- Last link of a prosthetic finger. Datum: its joint pin, with x to the tip, y to the palm and z along the pin.
- The neighbour's tongue is 4.2 mm thick. On its sides, spring, magnet and bush reach z = -5.95 and +4.45; the bush must not be squeezed. Its shoulder at x = -5 stops the joint at 0 and 90 degrees.
- Pin: 2.96 mm, with a 5 mm head at -z and M2.5 thread at +z.
- The spring's leg presses toward -y at y = -4.3.
- A force-sensing bar, 7.7 x 3.4 x 1.6 mm, lies along z near the tip. A cable at y = 1, z = 0 pulls it toward the joint with 94 N. An M1.6 screw holds it at z = 4.1. It rests on the part only from z = 2.2 to 6; its free end, under the cable, stands 0.5 mm off.
- A soft cap, 15.8 mm inside, closes at x = 23.9 and has a bead at x = 13.5.
- Wires run along the +z side. An angle sensor, 2.9 x 1.6 x 1 mm, is glued there at x = 4.6, y = -0.8 and reads the neighbour's magnet.
- 50 a year; keep it light.

A 16 mm round bar of 7075 gives the cap a slight stretch. The dome is turned; the flats, 15 mm apart, the fork and the slot are milled.

The fork's inner faces are at z = -6 and +4.5, just outside the bush. That leaves cheeks of 1.5 and 3 mm at the pin, so the pin's thread goes in the thicker one. The bar's round thins them to 0.2 and 1.7 mm at the palm edge, so the thicker one also takes most of the stop at 90 degrees. The fork's end and its palm side both lie 5 mm from the pin, and meet the neighbour's shoulder at 0 and 90 degrees. On the back the fork closes in to 5.2 mm, which forms a floor for the spring's leg.

A 4.3 mm slot crosses the tip, with its floor at x = 17.5 square to x. The bar rests on it from z = 2.2 outward, and the cable's 94 N at z = 0 bends the free end toward it. That tips the bar about the edge of its seat, so the screw, 1.9 mm beyond that edge, must hold 94 x 2.2 / 1.9 = 109 N. On the 1.27 mm² of an M1.6 thread that is 86 MPa, which a stainless A2-70 screw (450 MPa yield) bears. A 10 mm bore lightens the middle. It is offset by 0.9 mm, so 1.6 mm of wall remains both at the flat and under the 1.8 mm deep wire channel. A groove takes the cap's bead.

The model, in FreeCAD:

```python
"""Distal phalanx."""

import FreeCAD as App
import Part
from FreeCAD import Vector

PITCH = {1.6: 0.35, 2: 0.4, 2.5: 0.45, 3: 0.5, 4: 0.7, 8: 0.75, 12: 1}  # M8 and M12 are fine threads
PX = Vector(1, 0, 0)
NX = Vector(-1, 0, 0)
PZ = Vector(0, 0, 1)
FINGER_R = 8
FINGER_FLAT = 7.5  # both sides are flat
DISTAL = 24
STOP = 5  # pin to the shoulder, which stops the fork at 0 and 90 degrees
LUG_ROUND = 5.6  # the fork clears the shoulder between its stops
FORK_DEPTH = 8.5
FORK_Z = (-6, 4.5)  # the fork's inner faces, on the spring's side and on the magnet's
FORK_CORNER = 2.55
LIP_HALF = 2.6  # on the back the fork closes in to the tongue
CORNER = 1.5  # inside corners that a cutter leaves
PIN_D = 3
PIN_THREAD = 2.5
PIN_SEAT = (5.5, 0.7)
SPRING_WIRE = 0.6
SPRING_R = 4.3
SPRING_SEAT = SPRING_R + SPRING_WIRE / 2
WIRE_WAY = (2.4, 4, 5.7)  # start, width and floor of the wires' channel on the +z side
HOLLOW_AT, HOLLOW_D, HOLLOW_ENDS = (0.5, -0.9), 10, (22.5, 13.5, 12)  # bores that lighten a finger's three links; the last end is this part's
TIP_FLOOR, TIP_Y, TIP_SLOT = 17.5, 1, 4.3  # slot for the tension cantilever
BEAM_SCREW = 4.1
CAP_GROOVE = (13.5, 1.5, 14.7)  # x, width, root diameter


def tap_drill(d):
    return round(d - PITCH[d], 2 if d < 4 else 1)


def cutters(holes):
    """The solids that a list of holes takes away. A blind thread has its tap drill's depth beyond it."""
    out = []
    for at, along, d, depth, kind in holes:
        out.append(Part.makeCylinder(d / 2, depth, at, along))
        if kind == "tap":
            out.append(Part.makeCylinder(tap_drill(d) / 2, depth + 2 * PITCH[d], at, along))
        if kind == "point":
            out.append(Part.makeCone(d / 2, 0, 0.3 * d, at + along * depth, along))
    return out


def outline(corners):
    """A face from (x, y) or (x, y, radius) corners, all of them square."""
    points = [Vector(c[0], c[1], 0) for c in corners]
    spans = []
    for k, corner in enumerate(corners):
        here = points[k]
        radius = corner[2] if len(corner) > 2 else 0
        before = points[k - 1] - here
        after = points[(k + 1) % len(points)] - here
        spans.append((here + before * (radius / before.Length), here + after * (radius / after.Length)))
    edges = []
    for k, (start, end) in enumerate(spans):
        edges.append(Part.makeLine(spans[k - 1][1], start))
        if len(corners[k]) > 2:
            here = points[k]
            centre = start + end - here
            middle = centre + (here - centre) * (corners[k][2] / (here - centre).Length)
            edges.append(Part.Arc(start, middle, end).toShape())
    return Part.Face(Part.Wire(edges))


FORK_END = [(FORK_DEPTH, 10), (FORK_DEPTH, STOP, CORNER), (-STOP, STOP, LUG_ROUND), (-STOP, -10)]
PIN_DEPTH = FINGER_FLAT + FORK_Z[1] - 1.5
FORK_HOLES = [
    (Vector(0, 0, -FINGER_FLAT), PZ, *PIN_SEAT, "flat"),
    (Vector(0, 0, -FINGER_FLAT), PZ, PIN_D, PIN_DEPTH, "ream"),
    (Vector(0, 0, PIN_DEPTH - FINGER_FLAT), PZ, PIN_THREAD, 2 * FINGER_FLAT - PIN_DEPTH, "tap through"),
]
HOLLOW_HOLE = (Vector(FORK_DEPTH - 3, *HOLLOW_AT), PX, HOLLOW_D, HOLLOW_ENDS[2] - FORK_DEPTH + 3, "point")
TIP_HOLES = [
    (Vector(TIP_FLOOR, TIP_Y, 0), NX, 3, TIP_FLOOR - FORK_DEPTH, "drill"),
    (Vector(TIP_FLOOR, TIP_Y, BEAM_SCREW), NX, 1.6, 4, "tap"),
]


def wire_way(end):
    start, width, _ = WIRE_WAY
    return outline([(start, -width / 2, CORNER), (end, -width / 2), (end, width / 2), (start, width / 2, CORNER)])


def fork_slot(z0, z1, y):
    """Seen along y: x, z."""
    face = outline([(-STOP - 1, z0), (FORK_DEPTH, z0, FORK_CORNER), (FORK_DEPTH, z1, FORK_CORNER), (-STOP - 1, z1)])
    face.Placement = App.Placement(Vector(0, y, 0), App.Rotation(Vector(1, 0, 0), 90))
    return face


def fork_cuts():
    """The slot for the tongue, the wider pocket for spring and magnet, and the pin's holes."""
    through = fork_slot(-LIP_HALF, LIP_HALF, -10).extrude(Vector(0, 20, 0))
    pocket = fork_slot(*FORK_Z, -SPRING_SEAT).extrude(Vector(0, 20, 0))
    return [through, pocket, *cutters(FORK_HOLES)]


DISTAL_SIDE = [*FORK_END, (DISTAL + 1, -10), (DISTAL + 1, 10)]


def bullet(radius, x0):
    """A cylinder from x0 that ends in the fingertip's dome."""
    centre = DISTAL - FINGER_R
    tip = Vector(centre + radius, 0, 0)
    shoulder = Vector(centre, radius, 0)
    middle = Vector(centre + radius * 0.5 ** 0.5, radius * 0.5 ** 0.5, 0)
    sides = Part.makePolygon([tip, Vector(x0, 0, 0), Vector(x0, radius, 0), shoulder])
    dome = Part.Arc(shoulder, middle, tip).toShape()
    profile = Part.Face(Part.Wire(sides.Edges + [dome]))
    return profile.revolve(Vector(0, 0, 0), PX, 360)


def cap_groove(x, width, root):
    start = Vector(x - width / 2, 0, 0)
    ring = Part.makeCylinder(FINGER_R + 0.3, width, start, PX)
    return ring.cut(Part.makeCylinder(root / 2, width, start, PX))


side = outline(DISTAL_SIDE).translated(Vector(0, 0, -FINGER_FLAT)).extrude(Vector(0, 0, 2 * FINGER_FLAT))
link = bullet(FINGER_R, -STOP - 1).common(side)

tip_slot = Part.makeBox(DISTAL + 1 - TIP_FLOOR, TIP_SLOT, 20, Vector(TIP_FLOOR, TIP_Y - TIP_SLOT / 2, -10))
channel = wire_way(DISTAL).translated(Vector(0, 0, WIRE_WAY[2])).extrude(Vector(0, 0, 2))
for tool in [*fork_cuts(), tip_slot, channel, cap_groove(*CAP_GROOVE), *cutters([*TIP_HOLES, HOLLOW_HOLE])]:
    link = link.cut(tool)

result = link.removeSplitter()
Part.show(result)
```
